This piece takes the turning motion out of a robot wrist's gear and passes it to the next link. Weight counts, since the arm carries it far out.

Datum: the parting plane, z toward the gear.

- Gear: output ring, 42 mm outside, face at z = 4, with six M2.5 screws on a 36 mm circle from 0 degrees. Their heads, 4.5 across and 2.5 high, come from the other side.
- Next link: a 56 mm socket from z = -4, where it has a ledge, to 3.3. Six M3 countersunk screws enter radially at z = -0.5, at 40, 90, 150, 210, 270 and 330 degrees, up to 5.2 mm past the socket's wall.
- Middle: a shaft seal, 19 outside and 3 wide, flush with z = 4; below it a cable tube is pressed in, whose seat is 9.535 mm across, js7.

Peak torque is 9 N m from the motor, with up to 12 N m of bending. In a brake stop the clutch slips at 13 N m, and the gear's losses add to that, but the sum stays under 25 N m. Three per arm, so 7,500 a year.

One turned disc can do all of this. It is 55.96 mm across, a sliding fit in the link's 56 mm socket, and runs from z = -4 to 4, so it rests on the ledge and on the gear's face. A lip 1.5 mm high with a 42.04 mm bore centres the gear's ring.

The gear's screw heads sink into 5 mm counterbores, 3 mm deep, and stay below the seating face. Five of the six radial threads lie midway between those screws and the sixth is 20 degrees from one, so the holes don't meet. Each has 6 mm of thread. At 25 N m, the most that a brake stop can bring, they share 25 / 0.028 = 893 N, or 149 N each.

I choose 7075-T6 because small threads need strong aluminium. The flange weighs about 50 g; in steel it would be near 140. The seal gets a pocket 3 mm deep, and the floor under it leaves 5 mm of bore, reamed to 9.5 mm H7, to grip the cable tube.

The model, in build123d:

```python
"""Wrist output flange."""

import functools
import math
from types import SimpleNamespace
from build123d import *

WRIST_2_OFFSET = 85.35
PLAY = 0.04
LEAD_IN = 0.4
PITCH = {2: 0.4, 2.5: 0.45, 3: 0.5, 4: 0.7, 5: 0.8, 6: 1, 8: 1.25}
CLEARANCE = {2: 2.4, 2.5: 2.9, 3: 3.4, 5: 5.5, 6: 6.6, 8: 9}
RUN_OUT = 3  # pitches drilled past a blind thread
RING_T = 1
CLAMP_RING_W = 8
CLAMP_BACK = 7.5
FLANK = 30
RIM_T = 1.6
RIM_H = 1.8
RIM_W = 5
KEY_PIN_D, KEY_PIN_L, KEY_PIN_OUT, KEY_HOLE_D, KEY_HOLE_DEPTH = 1.5, 8, 3.5, 1.8, 4  # only for the larger joints' clamped flanges; this one has no key pin
FACE_GAP, TOOTH_H, HOLLOW_H, TOOTH_TIP, KEY_TOOTH_TIP = 0.3, 0.9, 0.8, 2, 4
SCREW_RING_W = 7
LIP_T = 3
LIP_END = 3.3
SPIGOT_L = 4
RADIAL_Z = -0.5
RADIAL_THREAD = 6
RADIAL_ANGLES = (40, 90, 150, 210, 270, 330)  # the first is out of step, so that a wrist fits one way only
SLOPE = math.tan(math.radians(FLANK))
WEAR_T = 0.8
RUNNING_GAP = 0.2
SHAFT_END_GAP = 0.8
NOSE_SEAL_WALL = 3
TUBE_STEP = 0.5
GUIDE_BORE = 5
STAR_T = 1.4
CLUTCH_PLATE_T = 0.5
LINING_T = 0.5
WAVE_H = 1
CIRCLIP = {22: (1.2, 21, 2.8, 4.2), 18: (1.2, 17, 2.4, 3.9), 13: (1, 12.4, 2, 3.4)}  # DIN 471: thickness, groove, back, lug
BOARD_T = 1.6
BOARD_RISE = 13.5
ENCODER_GAP = 1.3
SPACER_L = 10
TIE_PLATE_T = 1


def joint_size(**sizes):
    """A joint's sizes with the heights that follow from them. Z runs from the output's parting plane toward the gear."""
    s = SimpleNamespace(**sizes)
    s.ring_w = CLAMP_RING_W if s.clamped else SCREW_RING_W
    s.mouth = s.ring_w / 2 + RUNNING_GAP + WEAR_T
    s.flange_low, s.flange_top, s.head_seat = (2, 7, 2) if s.clamped else (-SPIGOT_L, 4, -1)
    s.nose_seal_d, s.seal_floor = s.clutch_d + 2 * NOSE_SEAL_WALL, s.flange_top - s.seal_w
    s.cam_low = s.flange_top + SHAFT_END_GAP
    s.spline_top = s.flange_top + s.spline_h
    s.race_low = s.spline_top + 0.5
    s.brim_low = s.race_low + s.race_h
    s.cover_low = s.brim_low + s.brim_t
    s.seat = s.cover_low + s.screw
    s.floor = s.seat + 12
    s.front_bearing = s.cover_low - 1
    s.seal_low = s.front_bearing - 1 - s.seal_w
    s.stack_top = s.deck - 1.5 - s.winding_h
    s.stack_low = s.stack_top - s.stack_h
    s.hub_top = s.deck + s.bearing_w + 2.5
    s.star_low = s.hub_top + CLUTCH_PLATE_T + LINING_T
    s.wave_low = s.star_low + STAR_T + LINING_T + CLUTCH_PLATE_T
    s.clutch_top = s.wave_low + WAVE_H + CLUTCH_PLATE_T
    s.clip_top = s.clutch_top + CIRCLIP[s.clutch_d][0]
    s.board_low = s.hub_top + BOARD_RISE
    s.board_top = s.board_low + BOARD_T
    s.plate_low = s.board_top + SPACER_L
    s.shaft_top, s.tube_top = s.board_low - ENCODER_GAP, s.plate_low - 1.8
    s.lid_seat = s.plate_low + TIE_PLATE_T + s.standoff
    s.post_r, s.board_r, s.pin_r, s.plug_r = s.r - 8, s.r - 4.1, s.star_r + GUIDE_BORE / 2 + 0.5, s.r - 12.3
    s.gear_thread = 2 * s.screw + 2
    return s


SMALL_DISC = SimpleNamespace(pole=1.28, d=29, reader="iC-MU", reader_r=11.24)
WRIST = joint_size(name="Wrist", clamped=False, r=32, out=46, port=WRIST_2_OFFSET - 46, port_r=32, rim=75, slant=12, lid_h=20, lid_edge=7, standoff=10,
                   gear=11, gear_d=58, gear_circle=52, gear_screws=8, gear_screw_l=20, screw=2.5, spline_d=42, spline_h=5, out_circle=36, out_screws=6, race_d=43.8, race_h=10, race_depth=1.4, brim_t=1.5,
                   stator_d=40, stator_bore=25.5, stack_h=10, winding_h=3.6, slots=12, rotor_bore=17, deck=44, lead_slant=45, preload_t=0.3, wave_t=0.16, wave_squeeze=1, tube_press=0.035, disc_r=12,
                   shaft_d=15, shaft_bore=10, bearing_d=24, bearing_w=5, seal_d=21, seal_w=3, clutch_d=13, lining_d=19, star_r=18, tube_d=9, tube_bore=7, tube_flat=0.3,
                   cam_ring_w=1.4, motor_disc=SMALL_DISC, output_disc=SMALL_DISC, bundle_d=2.3)
BEND_R = 30
UP = (Align.CENTER, Align.CENTER, Align.MIN)
DOWN = (Align.CENTER, Align.CENTER, Align.MAX)


def chamfered(corners):
    """An outline from corners (r, z); a third number chamfers that corner."""
    points = []
    for before, (r, z, *size), after in zip([corners[-1], *corners], corners, [*corners[1:], corners[0]]):
        for other in (before, after) if size else ():
            share = size[0] / math.dist((r, z), other[:2])
            points.append((r + (other[0] - r) * share, z + (other[1] - z) * share))
        if not size:
            points.append((r, z))
    return points


def half_section(corners, place=Location()):
    """The half section of a round piece about the Z axis of place."""
    with BuildSketch(Plane.XZ) as sketch:
        with BuildLine():
            Polyline(*chamfered(corners), close=True)
        make_face()
    return place * sketch.sketch


def turned(corners):
    with BuildPart() as piece:
        revolve(half_section(corners), Axis.Z)
    return piece.part


def sleeve_outline(bore, outside, low, high, *edge):
    return [(bore / 2, low, *edge), (outside / 2, low, *edge), (outside / 2, high, *edge), (bore / 2, high, *edge)]


def tapped_hole(d, depth):
    """A blind thread below z = 0, with the tap drill's run-out."""
    core, end = (d - PITCH[d]) / 2, depth + RUN_OUT * PITCH[d]
    return turned([(0, 0.1), (d / 2, 0.1), (d / 2, -depth), (core, -depth), (core, -end), (0, -end - 0.6 * core)])


def radial_places(r):
    return [Rot(0, 0, angle) * Pos(r, 0, RADIAL_Z) * Rot(0, 90, 0) for angle in RADIAL_ANGLES]


def clamp_bore(r):
    return r - CLAMP_BACK - RIM_W


def spigot_r(r):
    return r - RING_T - LIP_T


def clamp_rim(r, side):
    """A clamped flange from its bore, over its face and wedge, to its neck: side 1 carries the teeth, side -1 the hollows."""
    rim, face = r - CLAMP_BACK, side * FACE_GAP / 2
    return [(clamp_bore(r), face), (rim, face), (rim, side * RIM_T), (rim - RIM_H, side * (RIM_T + RIM_H * SLOPE)), (rim - RIM_H, side * CLAMP_RING_W / 2)]


def tooth_count(r):
    return 16 if r > BEND_R else 12


def tooth_half_width(tip, z):
    return tip / 2 + (z - FACE_GAP / 2 + TOOTH_H) / SLOPE


def key_pin_r(r):
    return clamp_bore(r) + (RIM_W - RIM_H) / 2


def key_pin_place(r):
    return Pos(key_pin_r(r), 0, -KEY_PIN_OUT)


@functools.cache
def face_teeth(r, hollow=False):
    """The ring of face teeth, or of the hollows that they seat in; the wider first one takes the pin that clocks the connection."""
    low, high = (-FACE_GAP / 2 - HOLLOW_H, 0) if hollow else (FACE_GAP / 2 - TOOTH_H, FACE_GAP / 2)
    with BuildPart() as teeth:
        for k in range(tooth_count(r)):
            narrow, wide = (tooth_half_width(TOOTH_TIP if k else KEY_TOOTH_TIP, z) for z in (low, high))
            with BuildSketch(Plane.YZ.rotated((0, 0, 360 * k / tooth_count(r))).offset(clamp_bore(r) - 1)):
                Polygon((-narrow, low), (narrow, low), (wide, high), (-wide, high), align=None)
        extrude(amount=RIM_W + 2)
        if hollow:
            with Locations((key_pin_r(r), 0, 0)):
                Cylinder(KEY_HOLE_D / 2, KEY_HOLE_DEPTH, align=DOWN)
        else:
            revolve(half_section(sleeve_outline(2 * clamp_bore(r), 2 * (r - CLAMP_BACK), -2, 2)), Axis.Z, mode=Mode.INTERSECT)
    return teeth.part


def seal_boss_r(s):
    return s.nose_seal_d / 2 + 2


def output_flange_outline(s):
    pilot, pocket, hole = s.spline_d / 2 + PLAY / 2, s.nose_seal_d / 2, (s.tube_d + TUBE_STEP) / 2
    top = [(pilot, s.flange_top + 1.5, LEAD_IN), (pilot, s.flange_top), (pocket, s.flange_top, LEAD_IN), (pocket, s.seal_floor), (hole, s.seal_floor), (hole, -SPIGOT_L, LEAD_IN)]
    if s.clamped:
        rim = clamp_rim(s.r, 1)[:-1]
        return [(seal_boss_r(s), -SPIGOT_L, LEAD_IN), (seal_boss_r(s), s.flange_low), (rim[0][0], s.flange_low), *rim, (rim[-1][0], s.flange_top + 1.5, LEAD_IN), *top]
    outer = spigot_r(s.r) - PLAY / 2
    return [(outer, s.flange_low, LEAD_IN), (outer, LIP_END), (pilot + 2, LIP_END), (pilot + 2, s.flange_top + 1.5, LEAD_IN), *top]


s = WRIST

with BuildPart() as part:
    revolve(half_section(output_flange_outline(s)), Axis.Z)
    with Locations((0, 0, s.head_seat)):
        with PolarLocations(s.out_circle / 2, s.out_screws):
            Cylinder(CLEARANCE[s.screw] / 2, s.flange_top - s.head_seat, align=UP, mode=Mode.SUBTRACT)
            if not s.clamped:
                Cylinder(s.screw, s.head_seat - s.flange_low, align=DOWN, mode=Mode.SUBTRACT)
    if s.clamped:
        add(face_teeth(s.r))
        with Locations(key_pin_place(s.r)):
            Cylinder(KEY_PIN_D / 2, KEY_PIN_L, align=UP, mode=Mode.SUBTRACT)
    else:
        with Locations(radial_places(spigot_r(s.r))):
            add(tapped_hole(3, RADIAL_THREAD), mode=Mode.SUBTRACT)

result = part.part
```
